Design the element that warms the overload strip in a 20 A motor breaker. The motor's current flows through it. Heights count from the strip's weld spot, other sizes from the strip's middle.

- About 1.6 W at 20 A, the same whether cold or hot.
- The strip in its glass sleeve measures 2.1 x 8.6 mm, and is sleeved from height 2 to 23.7 mm. Heat should reach both faces.
- The strip's weld spot, 3 mm in diameter, stands 1.05 mm left of the middle. The part carries the strip there.
- Current enters from a copper blade whose face is 2.05 mm left of the middle, with its top at height 1.5 mm.
- It leaves to a 1.8 mm wire that touches a plane 2.05 mm right of the middle, at height 18.35 mm, over the 3 mm next to the strip's front edge.
- Behind the strip, a copper shelf begins 7 mm from the middle.
- 900,000 a year.

The heater needs 1.6 / 20² = 4 milliohms in a very short length. Copper of this shape would give about a twenty-fifth of that. Manganin has the resistance, and it hardly changes with temperature, so the trip doesn't drift as the heater warms.

The part is blanked from 1 mm strip and folded into a U round the sleeved bimetal, so it heats both faces. Two slots of 1 mm divide it into three rungs, each 6.4 mm high, joined by links 4 mm wide at alternate sides. The rungs alone give 0.43 x 0.051 / 6.4 = 3.4 milliohms, and the links bring it to an estimated 4.1.

With three rungs the current enters on one side and leaves on the other, where the blade and the wire are.

A tab, 5.5 mm wide, reaches 4 mm below the first rung. The blade is joined to its outer face and the bimetal to its inner one. The fold ends about 1 mm short of the copper shelf.

CAD program (build123d, mm):

```python
"""Heater. A meander of three rungs, folded round the sleeved bimetal.

X (to the right) and Y (to the front) count from the strip's middle. The strip's weld spot is at Z = 34, so height 0 is Z = 34.
"""

from build123d import *

DRAFT = 0.55
BIMETAL_T = 1.5
BIMETAL_W = 8
SPOT_D = 3
SLEEVE_T = 0.3
HEATER_T, HEATER_FOOT, HEATER_Z, RUNG, RUNG_GAP, RUNG_LINK = 1, 32, 36, 6.4, 1, 4  # 4.1 milliohms: the strip trips after about 6 s at 7.2 times the setting
HEATER_TOP = HEATER_Z + 3 * RUNG + 2 * RUNG_GAP
CUT = Mode.SUBTRACT


def rise(sketch, z0, z1, mode=Mode.ADD, draft=None):
    """Extrudes a sketch from z0 to z1. If longer than 3 mm it narrows toward z1 by the mould's draft."""
    taper = DRAFT * (abs(z1 - z0) > 3) if draft is None else draft
    solids = extrude(sketch.sketch, abs(z1 - z0), taper=taper, mode=Mode.PRIVATE).solids()
    add([Pos(0, 0, z0) * (s if s.center().Z * (z1 - z0) > 0 else s.mirror(Plane.XY)) for s in solids], mode=mode)


def block(x0, x1, y0, y1, z0, z1, mode=Mode.ADD, draft=None, r=0, pair=False):
    """A rectangular pad or pocket; pair mirrors it to the other side."""
    with BuildSketch() as s:
        outline([(x0, y0), (x1, y0), (x1, y1), (x0, y1)], r)
        if pair:
            mirror(about=Plane.YZ)
    rise(s, z0, z1, mode, draft)


def outline(points, r=0, mode=Mode.ADD):
    """A polygon with round corners, in a sketch."""
    face = Face(Wire.make_polygon(points))
    face = face.fillet_2d(r, face.vertices()) if r else face
    add(face if face.normal_at().Z > 0 else -face, mode=mode)


half, r = BIMETAL_W / 2, BIMETAL_T / 2 + SLEEVE_T
with BuildPart() as p:
    with BuildSketch() as fold:
        SlotCenterPoint((0, 0), (0, half), 2 * (r + HEATER_T))
        SlotCenterPoint((0, 0), (0, half), 2 * r, mode=CUT)
        split(bisect_by=Plane.XZ.offset(-half))
    rise(fold, HEATER_Z, HEATER_TOP, draft=0)
    block(-r - HEATER_T, -r, -SPOT_D / 2, half, HEATER_Z, HEATER_FOOT, draft=0)
    for k, side in ((1, -1), (2, 1)):
        z = HEATER_Z + k * (RUNG + RUNG_GAP)
        block(-3, 3, -BIMETAL_W, half - RUNG_LINK, z, z - RUNG_GAP, CUT)
        block(0, 3 * side, -BIMETAL_W, half, z, z - RUNG_GAP, CUT)

result = p.part
```
